We need a frame round the three keys on top of a robot vacuum; 100,000 a year. It must look bright against a dark top and stand up to fingers.

Datum: the deck's top face, at the centre of the key row; y points rearward.

- Deck: 2.5 thick, ABS, with 2.2 holes at (0, 22.4) and (±57.4, 0).
- Keys: a round one of 42 in the middle. The two outer ones lie in a 112 x 14 slot outline and end at radius 23.8. They must move freely.
- Key arms: 5 wide, at x = 0 and ±40. They come in from the front, 1.7 to 2.9 above the deck, and dip 1.4.
- Surrounding top: 6 above the deck. Its opening is a 23.75 radius joined to a 117.5 x 19.5 slot. The rear half, a lid that swings, stands back another 0.65.
- Nothing higher than 8.

The frame is seen and touched but carries only a finger's push, so it is moulded in ABS, which also takes chrome plating.

Its outline is a 23.5 radius ring on a 117 x 19 slot. With its draft, that leaves about 0.3 to the fixed front and nearly 1 to the swinging lid. The round opening is 42.6 at the deck, 0.3 clear of the key all round, and widens upward by its draft. Walls of about 2 remain between and around the keys.

The ring stands 7.5 above the deck and the side frames 7, with sloped edges, so the keys' border can be felt.

Three notches, 8 wide and 3.2 high, let the key arms pass under the front wall. Their sides lean 3 degrees, because the mould's halves shut on each other there.

Three 2 mm pegs go through the deck's holes and are heat staked beneath, so no screw shows. They must be coated with stop-off lacquer over their whole length before plating, as a peg with a metal skin would not melt into a head.

The part in CadQuery (millimetres):

```python
"""Bezel, with its pegs staked, where it stands in the robot: the brief's datum lies at x = 0, y = SEAM_Y (-59), z = DECK_TOP (72)."""

import cadquery as cq
from math import radians, sqrt, tan

WALL = 2.5
DRAFT, SHUT_OFF = 1, 3                   # on walls, and where the mould's halves shut on each other
TOP_Z = 78
SEAM_Y = -59
DECK_TOP = 72
DECK_Z = DECK_TOP - WALL
BEZEL_W, BEZEL_L, BEZEL_RING_R, BEZEL_TOP = 19, 117, 23.5, 79.5
KEY_R = 21
KEY_W = 14
KEY_L = 112
KEY_GAP = 0.3
KEY_X = 40
KEY_ARM_Z = 73.7
KEY_ARM_T = 1.2
KEY_XS = (0, KEY_X, -KEY_X)
STAKES = [(0, SEAM_Y + 22.4), (57.4, SEAM_Y), (-57.4, SEAM_Y)]


def lean(height, draft):
    return abs(height) * tan(radians(draft))


def ring_blend(ring_r, centre_y, blend):
    """Ends of the blend between ring and oblong: its x on the oblong's straight side, and its x and y on the ring."""
    centre_r = ring_r + blend
    centre_x = sqrt(centre_r**2 - centre_y**2)
    return centre_x, centre_x * ring_r / centre_r, centre_y * ring_r / centre_r


def key_group(plane):
    """Outline of the bezel."""
    end_x, w = (BEZEL_L - BEZEL_W) / 2, BEZEL_W / 2
    side_x, ring_x, ring_y = ring_blend(BEZEL_RING_R, w + 0.6, 0.6)
    return (
        cq.Workplane(plane)
        .moveTo(side_x, -w)
        .lineTo(end_x, -w)
        .threePointArc((end_x + w, 0), (end_x, w))
        .lineTo(side_x, w)
        .tangentArcPoint((ring_x, ring_y), relative=False)
        .threePointArc((0, BEZEL_RING_R), (-ring_x, ring_y))
        .tangentArcPoint((-side_x, w), relative=False)
        .lineTo(-end_x, w)
        .threePointArc((-end_x - w, 0), (-end_x, -w))
        .lineTo(-side_x, -w)
        .tangentArcPoint((-ring_x, -ring_y), relative=False)
        .threePointArc((0, -BEZEL_RING_R), (ring_x, -ring_y))
        .tangentArcPoint((side_x, -w), relative=False)
        .close()
    )


def oblong_key(plane, grow):
    """Outline of the key on the right of the ring, grown all round."""
    end_x, w = (KEY_L - KEY_W) / 2, KEY_W / 2 + grow
    ring_r = BEZEL_RING_R + KEY_GAP - grow
    side_x, ring_x, ring_y = ring_blend(ring_r, w - 0.8, 0.8)
    return (
        cq.Workplane(plane)
        .moveTo(side_x, -w)
        .lineTo(end_x, -w)
        .threePointArc((end_x + w, 0), (end_x, w))
        .lineTo(side_x, w)
        .tangentArcPoint((ring_x, ring_y), relative=False)
        .threePointArc((ring_r, 0), (ring_x, -ring_y))
        .tangentArcPoint((side_x, -w), relative=False)
        .close()
    )


def bezel_notches():
    """Where the keys' arms pass under the bezel."""
    return [(-4, 4, SEAM_Y - BEZEL_RING_R - 1, SEAM_Y - KEY_R + 2)] + [(x - 4, x + 4, SEAM_Y - BEZEL_W / 2 - 1, SEAM_Y - KEY_W / 2 + 1) for x in KEY_XS[1:]]


# Outer body, with a sloped top on the oblong and on the ring
deck = cq.Plane(origin=(0, SEAM_Y, DECK_TOP), xDir=(1, 0, 0), normal=(0, 0, 1))
bezel = key_group(deck).extrude(TOP_Z + 0.2 - DECK_TOP, taper=DRAFT)
oblong_top = (
    cq.Workplane("XY", origin=(0, SEAM_Y, TOP_Z + 0.2))
    .slot2D(BEZEL_L - 0.4, BEZEL_W - 0.4)
    .extrude(BEZEL_TOP - 0.5 - (TOP_Z + 0.2), taper=45)
)
ring_top = (
    cq.Workplane("XZ", origin=(0, SEAM_Y, 0))
    .polyline([
        (0, TOP_Z),
        (BEZEL_RING_R - 0.2, TOP_Z),
        (BEZEL_RING_R - 0.4, TOP_Z + 0.6),
        (BEZEL_RING_R - 1.4, BEZEL_TOP),
        (0, BEZEL_TOP),
    ])
    .close()
    .revolve(360, (0, 0, 0), (0, 1, 0))
)
bezel = bezel.union(oblong_top).union(ring_top)

# Openings for the keys, narrowing downwards from the top
depth = BEZEL_TOP - DECK_TOP
top_down = cq.Plane(origin=(0, SEAM_Y, BEZEL_TOP), xDir=(1, 0, 0), normal=(0, 0, -1))
round_opening = (
    cq.Workplane(top_down)
    .circle(KEY_R + KEY_GAP + lean(depth, DRAFT))
    .extrude(depth, taper=DRAFT)
)
oblong_opening = oblong_key(top_down, KEY_GAP + 0.1).extrude(depth, taper=DRAFT)
bezel = bezel.cut(round_opening).cut(oblong_opening).cut(oblong_opening.mirror("YZ"))

for x0, x1, y0, y1 in bezel_notches():
    notch = (
        cq.Workplane("XY", origin=((x0 + x1) / 2, (y0 + y1) / 2, DECK_TOP))
        .rect(x1 - x0, y1 - y0)
        .extrude(KEY_ARM_Z + KEY_ARM_T + 0.3 - DECK_TOP, taper=SHUT_OFF)
    )
    bezel = bezel.cut(notch)

# Pegs, with the heads that heat staking forms on the seat
pegs = (
    cq.Workplane("XY", origin=(0, 0, DECK_TOP))
    .pushPoints(STAKES)
    .circle(1)
    .extrude(DECK_Z - DECK_TOP)
)
heads = (
    cq.Workplane("XY", origin=(0, 0, DECK_Z))
    .pushPoints(STAKES)
    .circle(1 + 0.7)
    .extrude(-0.9)
)
bezel = bezel.union(pegs).union(heads)

result = bezel
```
